- Closes the front of a drone's exchangeable battery and carries its foam nose. 60 a year.
- Datum: x from the centre plane, y aft from the joint with the nose, z up from the belly.
- Outer section: the body's, 176 mm wide at the sides, flaring to 190 mm at z 28, and 236 mm high.
- A 0.8 mm sheet case begins at y 4.1. It has 2.4 mm screw holes at y 7, z 80, 140 and 200 on both sides.
- Four cell holders, 2 mm thick, stand upright at x ±13 and ±55, and a 1 mm divider at x 0. Their front edges are 168 mm high about z 106 and stand at y 3.2.
- Monitor board: underside at z 198, front holes at x ±41, y 32.
- The nose is hollow, 68 mm to each side and over 80 mm deep. Its rim has slots 8 mm deep at z 56, 106 and 156, out to x ±83.5. They are 4.2 mm high at the mouth and 3.4 mm at the bottom.
- Load: 4.4 kg of cells pushing forward at 15 g, 650 N.

The 650 N decides this part. It reaches the front wall through the edges of the cell holders. Taken as a strip between the sides, a plain 3 mm nylon wall would see about 63 MPa, more than PA12 bears.

So three ribs, 3 mm thick and 16 mm deep, cross the front at the heights of the nose's slots. With the wall as their flange they see about 24 MPa at most. They taper toward the sides, where the bending falls off, and their ends locate the nose for gluing.

The first 4 mm of the cap keep the body's outline. A lip 6 mm long steps in by 0.95 mm, for the case and its glue line or play. Blocks behind the lip take the case screws. Ribbed grooves, 0.2 mm wider than the sheets, hold the cell holders and the divider upright, and two brackets carry the board.

Printing in PA12 makes all this in one piece, and it insulates.

The part in CadQuery (millimetres):

```python
"""Battery front cap."""

import math
import cadquery as cq

SIDES = (1, -1)  # left, right
BOND = 0.15  # glue line
SMALL_PILOT = 1.7
PILOT = 2.2
POD_WALL = 2
POD_X, POD_TOP, SHOULDER_R = 88, 236, 24
FLARE_Z, FLARE_R = 64, 20
CHINE_X, CHINE_Z, CHINE_R = 97, 18, 14
BELLY_X, BELLY_R = 35, 60
BATTERY_Y = 187
POD_Y = 323
NOSE_RIB, NOSE_RIBS_Z = (83, 16, 3), (56, 106, 156)  # half span, depth and thickness of the battery's ribs, on which it sits
BOARD_MARGIN = 4
MONITOR_BOARD, MONITOR_Z = (90, 80), 198
CAP_T = 3
CAP_RIB = 4.5
CAP_RIM = 4
CAP_LIP = 6
CASE_T = 0.8
CASE_SCREWS_Z = (80, 140, 200)  # along both seams; the case comes off for the fuse and the monitor
CELL_Y = (BATTERY_Y + POD_Y) / 2
CELL_Z = 106
HOLDER, HOLDER_T, HOLDER_X = (129.6, 168), 2, (13, 55)
DIVIDER_T = 1


def block(xs, ys, zs):
    size = [abs(b - a) for a, b in (xs, ys, zs)]
    return cq.Workplane("XY").box(*size).translate(tuple(sum(span) / 2 for span in (xs, ys, zs)))


def corner_arcs(corners, inset=0):
    """Start, middle and end of each corner (u, v, radius) of a polygon; inset moves them in, if it runs anticlockwise."""
    arcs = []
    for before, (u, v, r), after in zip(corners[-1:] + corners[:-1], corners, corners[1:] + corners[:1]):
        p = cq.Vector(u, v)
        a, b = (p - cq.Vector(*before[:2])).normalized(), (cq.Vector(*after[:2]) - p).normalized()
        half = math.atan2(a.cross(b).z, a.dot(b)) / 2
        normals = [cq.Vector(-w.y, w.x) for w in (a, (a + b).normalized(), b)]
        centre = p - a * (r * math.tan(abs(half))) + normals[0] * math.copysign(r, half)
        arcs.append([(centre + n * (inset - math.copysign(r, half))).toTuple()[:2] for n in normals])
    return arcs


def pod_corners():
    left = [(BELLY_X, 0, BELLY_R), (CHINE_X, CHINE_Z, CHINE_R), (POD_X, FLARE_Z, FLARE_R), (POD_X, POD_TOP, SHOULDER_R)]
    return left + [(-x, z, r) for x, z, r in reversed(left)]


def pod_prism(ys, inset=0):
    arcs = corner_arcs(pod_corners(), inset)
    profile = cq.Workplane("XZ", origin=(0, ys[0], 0)).moveTo(*arcs[-1][2])
    for start, middle, end in arcs:
        profile = profile.lineTo(*start).threePointArc(middle, end)
    return profile.close().extrude(ys[0] - ys[1])


def battery_cap():
    """An end wall at y = 0 with its rim, and toward +y the lip for the case and the grooves for the holders."""
    cap = (
        pod_prism((0, CAP_RIM))
        .union(pod_prism((CAP_RIM, CAP_RIM + CAP_LIP), CASE_T + BOND))
        .cut(pod_prism((CAP_T, CAP_RIM + CAP_LIP), CASE_T + BOND + POD_WALL))
    )
    for x, t in [(0, DIVIDER_T), *((s * x, HOLDER_T) for s in SIDES for x in HOLDER_X)]:
        cap = cap.union(
            block((x - t / 2 - 2.1, x + t / 2 + 2.1), (CAP_T, CAP_T + CAP_RIB), (CELL_Z - HOLDER[1] / 2 - 2, CELL_Z + HOLDER[1] / 2 + 2))
        ).cut(
            block((x - t / 2 - 0.1, x + t / 2 + 0.1), (CAP_T, CAP_T + CAP_RIB), (CELL_Z - HOLDER[1] / 2 - 0.1, CELL_Z + HOLDER[1] / 2 + 0.1))
        )
    for s in SIDES:
        x, y = s * (MONITOR_BOARD[0] / 2 - BOARD_MARGIN), CELL_Y - BATTERY_Y - MONITOR_BOARD[1] / 2 + BOARD_MARGIN
        cap = cap.union(block((x - 3.5, x + 3.5), (CAP_T, y + 3.5), (MONITOR_Z - 8, MONITOR_Z)))  # brackets for the monitor board
        cap = cap.cut(cq.Workplane("XY", origin=(x, y, MONITOR_Z - 8)).circle(PILOT / 2).extrude(8))
        for z in CASE_SCREWS_Z:
            y = CAP_RIM + CAP_LIP / 2
            cap = cap.union(
                block((s * (POD_X - 8), s * (POD_X - CASE_T - 0.02)), (CAP_T, CAP_RIM + CAP_LIP), (z - 3.5, z + 3.5))
            )
            cap = cap.cut(cq.Workplane("YZ", origin=(s * (POD_X - 9), y, z)).circle(SMALL_PILOT / 2).extrude(s * 9))
    return cap


half, depth, t = NOSE_RIB
cap = battery_cap()
for z in NOSE_RIBS_Z:
    rib = (
        cq.Workplane("XY", origin=(0, 0, z))
        .polyline([(-half, 0), (-40, -depth), (40, -depth), (half, 0)])
        .close()
        .extrude(t / 2, both=True)
    )
    cap = cap.union(rib)  # ribs: the cells bear on this wall at capture

result = cap
```
